- The round wall and top of a mascot robot's head, gloss black, with a wide window to the front.
- Datum: the head's axis, on the flat surface that the drum stands on.
- Floor disc inside: takes 3.5 mm screws 9 mm up, at the rear and 120° to each side of it, on pads of 190.3 mm radius.
- Window pane: clear 1 mm sheet inside the wall, outer radius 186.5 mm, from 88 to 160 mm up and 112° to each side of the front. M3 screws at 109°, 107 and 143 mm up.
- Lights: nine, 3 mm wide, in a square of 9 mm pitch, on the left, 38 mm up.
- Dome ring: lies on top, 283 mm up; four M4 screws on a 160 mm radius, front, rear and sides.
- Load: 200 N down on the dome. Visitors touch it.
- One a year.

A seamless round shell, made once, suits spinning: 1.5 mm soft aluminium over a timber former. So that the former draws out, the wall only widens downward, from 362 mm outside at the top to 384 mm at the foot. It does so by a slight taper at the top and then in two steps, which show as hoops.

Between the steps the wall is a plain cylinder, so the pane can be rolled from flat sheet and lie close against it. The window is milled there, 54 mm high and 210° round, with 6 mm corners. The pane laps it by 9 mm above and below.

That leaves 150° of wall to carry the 200 N, whose line lies 138 mm from that wall's centroid: 27.6 N m × 90 mm / 1.3 × 10⁶ mm⁴ gives about 2 MPa. Sheet thickness follows from spinning and handling, not from this load. The window's outer edge and the foot are broken by 0.4 mm.

The part in FreeCAD (millimetres):

```python
"""Drum."""

import math

import FreeCAD as App
import Part
from FreeCAD import Vector

SIDES = (-1, 1)  # the two ways round from the front, which is at 180 degrees
EDGE_BREAK = 0.4  # chamfer of cut edges that a hand meets
M3_CLEAR = 3.4
M4_CLEAR = 4.5
SCREW_CLEAR = 4
DRUM_T = 1.5
DRUM_H = 283
DRUM_SHOULDER_R = 9
DRUM_CENTRE_HOLE = 20
DRUM_FOOT_R, DRUM_WAIST_R, DRUM_NECK_R, DRUM_TOP_R, HOOPS_Z, HOOP_H = 190.5, 186.5, 183, 179.5, (58, 168), 8  # inside
WINDOW_FROM = 97
WINDOW_TO = 151
WINDOW_HALF_ANGLE = 105
WINDOW_CORNER_R = 6
WINDOW_SCREWS = [(180 + way * 109, z) for way in SIDES for z in (107, 143)]
DOT_ANGLE, DOT_Z, DOT_PITCH, DOT_D = -90, 38, 9, 3.2
DOTS = [(i * DOT_PITCH, j * DOT_PITCH) for i in (-1, 0, 1) for j in (-1, 0, 1)]
HEAD_FLOOR_T = 18
DRUM_SCREW_ANGLES = (0, 120, 240)
DOME_RING_BOLT_R = 160

ORIGIN = Vector(0, 0, 0)
AXIS_Z = Vector(0, 0, 1)


def radial_rod(d, radius, angle, z, x=0, y=0):
    """A cylinder 10 long that points outward, centred on a circle about z and moved x along the circle's tangent and y up."""
    rod = Part.makeCylinder(d / 2, 10, Vector(radius - 5, x, z + y), Vector(1, 0, 0))
    return rod.rotated(ORIGIN, AXIS_Z, angle)


def polar(radius, angle):
    return radius * math.cos(math.radians(angle)), radius * math.sin(math.radians(angle))


RING_BOLTS = [polar(DOME_RING_BOLT_R, angle) for angle in range(0, 360, 90)]


def section(*points):
    """A closed outline as a face; it is the (radius, z) half section of a round piece."""
    corners = [Vector(r, 0, z) for r, z in points]
    return Part.Face(Part.makePolygon(corners + corners[:1]))


def drum_line(offset=0):
    """The inside of the drum as (radius, z), from the middle of its top to its foot, moved outward by offset."""
    low, high, top = *HOOPS_Z, DRUM_H - DRUM_T
    points = [(DRUM_CENTRE_HOLE / 2, top), (DRUM_TOP_R, top), (DRUM_NECK_R, high + HOOP_H / 2), (DRUM_WAIST_R, high - HOOP_H / 2),
              (DRUM_WAIST_R, low + HOOP_H / 2), (DRUM_FOOT_R, low - HOOP_H / 2), (DRUM_FOOT_R, 0)]
    corners = [Vector(r, 0, z) for r, z in points]
    normals = []  # outward, one for each straight piece
    for a, b in zip(corners, corners[1:]):
        along = (b - a).normalize()
        normals.append(Vector(-along.z, 0, along.x))

    edges = []
    start = corners[0] + normals[0] * offset
    for corner, before, after in zip(corners[1:], normals, normals[1:]):
        middle = (before + after).normalize()
        side = 1 if before.cross(after).y < 0 else -1  # 1 where the arc's centre is outside the drum
        centre = corner + middle * (side * DRUM_SHOULDER_R / before.dot(middle))
        arc = [centre + normal * (offset - side * DRUM_SHOULDER_R) for normal in (before, middle, after)]
        edges.append(Part.LineSegment(start, arc[0]).toShape())
        edges.append(Part.Arc(*arc).toShape())
        start = arc[2]
    edges.append(Part.LineSegment(start, corners[-1] + normals[-1] * offset).toShape())
    return edges


def spun_wall(thickness):
    """Half section of sheet that lies on the outside of the drum's line."""
    inner, outer = drum_line(), drum_line(thickness)
    top_end, foot_end = [Part.makeLine(inner[i].Vertexes[i].Point, outer[i].Vertexes[i].Point) for i in (0, -1)]
    return Part.Face(Part.Wire(inner + [foot_end] + outer[::-1] + [top_end]))


def make_window():
    """The window's opening, with round corners at its ends."""
    opening = section((DRUM_NECK_R - 5, WINDOW_FROM), (DRUM_FOOT_R + 5, WINDOW_FROM), (DRUM_FOOT_R + 5, WINDOW_TO), (DRUM_NECK_R - 5, WINDOW_TO))
    opening = opening.rotated(ORIGIN, AXIS_Z, 180 - WINDOW_HALF_ANGLE)
    window = opening.revolve(ORIGIN, AXIS_Z, 2 * WINDOW_HALF_ANGLE)
    corners = [e for e in window.Edges if isinstance(e.Curve, Part.Line) and e.BoundBox.ZLength < 1]
    return window.makeFillet(WINDOW_CORNER_R, corners)


def make_drum():
    drum = spun_wall(DRUM_T).revolve(ORIGIN, AXIS_Z, 360)
    drum = drum.cut(make_window())

    waist_r = DRUM_WAIST_R + DRUM_T
    window_edges = [e for e in drum.Edges
                    if all(abs(math.hypot(v.X, v.Y) - waist_r) < 0.01 and WINDOW_FROM - 0.01 < v.Z < WINDOW_TO + 0.01 for v in e.Vertexes)]
    drum = drum.makeChamfer(EDGE_BREAK, window_edges)  # round the window; the pane covers its inner edge
    drum = drum.makeChamfer(EDGE_BREAK, [e for e in drum.Edges if e.BoundBox.ZMax < 0.01])

    holes = [radial_rod(M3_CLEAR, DRUM_WAIST_R, angle, z) for angle, z in WINDOW_SCREWS]
    holes += [radial_rod(SCREW_CLEAR, DRUM_FOOT_R, angle, HEAD_FLOOR_T / 2) for angle in DRUM_SCREW_ANGLES]
    holes += [radial_rod(DOT_D, DRUM_FOOT_R, DOT_ANGLE, DOT_Z, x, y) for x, y in DOTS]
    holes += [Part.makeCylinder(M4_CLEAR / 2, 10, Vector(x, y, DRUM_H - 5)) for x, y in RING_BOLTS]
    return drum.cut(holes)


result = make_drum()
Part.show(result)
```
